This piece joins a track sprocket to its drive shaft on a 540 kg robot and passes up to 640 N m in mud and water. Distances run outward from the shaft's shoulder: the shaft is 40 mm in diameter and 59 mm long, with a 12 x 8 x 50 mm key centred at 29.5 mm and standing 3 mm proud, and an M12 bolt in its end with a 52 mm washer. The sprocket lies from 5 to 20 mm, is bored 64 mm and has six 11 mm holes on an 88 mm circle; an 84 mm cover with four M4 screws on a 69 mm circle closes the outer end, which must stay within 80 mm. Make 80 a year.

Torque comes in by the key and leaves by six screws, so bore, pilot and flange must run true to each other. I turn the hub from C45, broach the keyway and nickel-plate it.

At peak the key pushes with 640 / 0.020 = 32 kN on 3 x 38 mm of straight flank, or 281 MPa. Mild steel would yield; C45 carries it for the short peaks.

A 64 mm pilot centres the sprocket against a 118 mm flange. The M10 threads are 18 mm deep, and the body tapers from 118 to 84 mm behind the flange, which saves weight and still leaves about 5.5 mm of metal outside the drilled ends.

The bore is 59.5 mm long, 0.5 mm more than the shaft, so the end washer presses on the hub and not on the shaft. Washer and bolt head sit in a recess 54 mm wide and 14 mm deep, beneath the cover.

CAD program (CadQuery, mm):

```python
"""Sprocket hub. It turns about z, which points outward; the shaft's shoulder, from which the brief measures, lies at z = 109.5."""

import cadquery as cq

PITCH = {3: 0.5, 4: 0.7, 5: 0.8, 6: 1, 8: 1.25, 10: 1.5, 12: 1.75, 20: 2.5}
CORE = {3: 2.5, 4: 3.3, 5: 4.2, 6: 5, 8: 6.8, 10: 8.5, 12: 10.2, 20: 17.5}
TRACK_Y = 345
SPROCKET_T = 15
HULL_Y = 223
SHAFT_D = 40
KEY = (12, 8, 50)
KEY_DEEP = 5
SPROCKET_AT = TRACK_Y - HULL_Y - SPROCKET_T / 2
CONE_START, CONE_FLOOR, CONE_END, CONE_PILOT, CONE_PCD = 109.5, 169, 183, 64, 88
CONE_CAP = 84
CONE_CAP_PCD = 69
CHAMBER = 780


def neighbours(items):
    return zip([items[-1], *items[:-1]], items, [*items[1:], items[0]])


def chamfered(profile):
    """(radius, z) corners of a turned profile that is given as (diameter, z[, chamfer])."""
    corners = []
    for before, (d, z, *size), after in neighbours(profile):
        for other in (before, after) if size else ():
            way = cq.Vector((other[0] - d) / 2, other[1] - z).normalized() * size[0]
            corners.append((d / 2 + way.x, z + way.y))
        if not size:
            corners.append((d / 2, z))
    return corners


def drilled_depth(m, depth):
    return depth + 3 * PITCH[m]


def tapped(body, plane, pcd, count, start, m, depth):
    for d, deep in ((m, depth), (CORE[m], drilled_depth(m, depth))):
        body = body.copyWorkplane(cq.Workplane(plane)).polarArray(pcd / 2, start, 360, count).hole(d, deep)
    return body


CONE_FACE = SPROCKET_AT + SPROCKET_T
CONE = [(SHAFT_D, CONE_START, 0.6), (CONE_PILOT - 0.05, CONE_START, 1), (CONE_PILOT - 0.05, CONE_FACE), (118, CONE_FACE, 0.5), (118, CONE_FACE + 10),
        (CONE_CAP, CONE_END), (54, CONE_END, 0.5), (54, CONE_FLOOR), (SHAFT_D, CONE_FLOOR, 0.5)]
CONE_TAP, CAP_TAP, KEYWAY_TO = 18, 10, SHAFT_D / 2 + KEY[1] - KEY_DEEP + 0.3


def make_sprocket_hub():
    hub = cq.Workplane("XZ").polyline(chamfered(CONE)).close().revolve(360, (0, 0, 0), (0, 1, 0))
    hub = hub.cut(cq.Workplane("XY").box(KEYWAY_TO, KEY[0], CHAMBER, centered=(False, True, True)))
    hub = tapped(hub, cq.Plane((0, 0, CONE_FACE), (1, 0, 0), (0, 0, -1)), CONE_PCD, 6, 30, 10, CONE_TAP)
    hub = tapped(hub, cq.Plane((0, 0, CONE_END), (1, 0, 0), (0, 0, 1)), CONE_CAP_PCD, 4, 0, 4, CAP_TAP)
    return hub


result = make_sprocket_hub()
```
